Twelve concentric rings of 2.5 mm steel wire form a fan's front guard; their centres lie on a sphere of 280 mm radius, from 6.1 to 27 degrees off the fan's axis in steps of 1.9 degrees, which leaves gaps of 6.8 mm. Three main supports hold them at 120 degree spacing, but a 12 mm test finger may force neighbouring rings apart with 10 N midway between supports, and must not get through. This part braces the rings there, from behind and without showing past the first and last ring; 90,000 are needed a year.

Without a brace, the outer ring spans 266 mm between supports. Taken as a straight beam with fixed ends, it gives 2.4 mm under 10 N, so two neighbours could open a 6.8 mm gap to nearly 12 mm. A brace in the middle halves the span and cuts the movement to an eighth, 0.3 mm per ring.

The brace is a plain arc of 3.2 mm steel wire, S355, about 104 mm long. It follows the sphere behind the rings at 277.4 mm radius, so that each crossing sinks 0.25 mm into the weld. Every crossing is open to the electrodes from front and back.

It runs 0.25 degrees, or 1.2 mm, past the centres of the first and last ring. That ends it level with their edges: full welds, and nothing to see beyond. The cut ends have a 0.4 mm chamfer, because fingers can reach them when the grille is cleaned.

CAD program (CadQuery, mm):

```python
"""Short spoke."""

from math import cos, radians, sin
import cadquery as cq

DOME_R = 280
DOME_TOP = 138
RINGS = 12
RING_D = 2.5
SPOKE_D = 3.2
SPOKE_CHAMFER = 0.4
FIRST_RING = 6.1
RING_STEP = 1.9
SPOKE_OVER = 0.25
SET_DOWN = 0.25
SPOKE_ARC = DOME_R - (RING_D + SPOKE_D) / 2 + SET_DOWN


def dome(angle, radius=DOME_R):
    return radius * sin(radians(angle)), DOME_TOP - DOME_R + radius * cos(radians(angle))


LAST_RING = FIRST_RING + (RINGS - 1) * RING_STEP


def short_spoke_path():
    return (
        cq.Workplane("XZ")
        .moveTo(*dome(FIRST_RING - SPOKE_OVER, SPOKE_ARC))
        .threePointArc(
            dome((FIRST_RING + LAST_RING) / 2, SPOKE_ARC),
            dome(LAST_RING + SPOKE_OVER, SPOKE_ARC),
        )
    )


start_angle = radians(FIRST_RING - SPOKE_OVER)
start_x, start_z = dome(FIRST_RING - SPOKE_OVER, SPOKE_ARC)
start_plane = cq.Plane(
    origin=(start_x, 0, start_z),
    xDir=(0, 1, 0),
    normal=(cos(start_angle), 0, -sin(start_angle)),
)

spoke = (
    cq.Workplane(start_plane)
    .circle(SPOKE_D / 2)
    .sweep(short_spoke_path())
    .faces("%PLANE")
    .edges()
    .chamfer(SPOKE_CHAMFER)
)

result = spoke
```
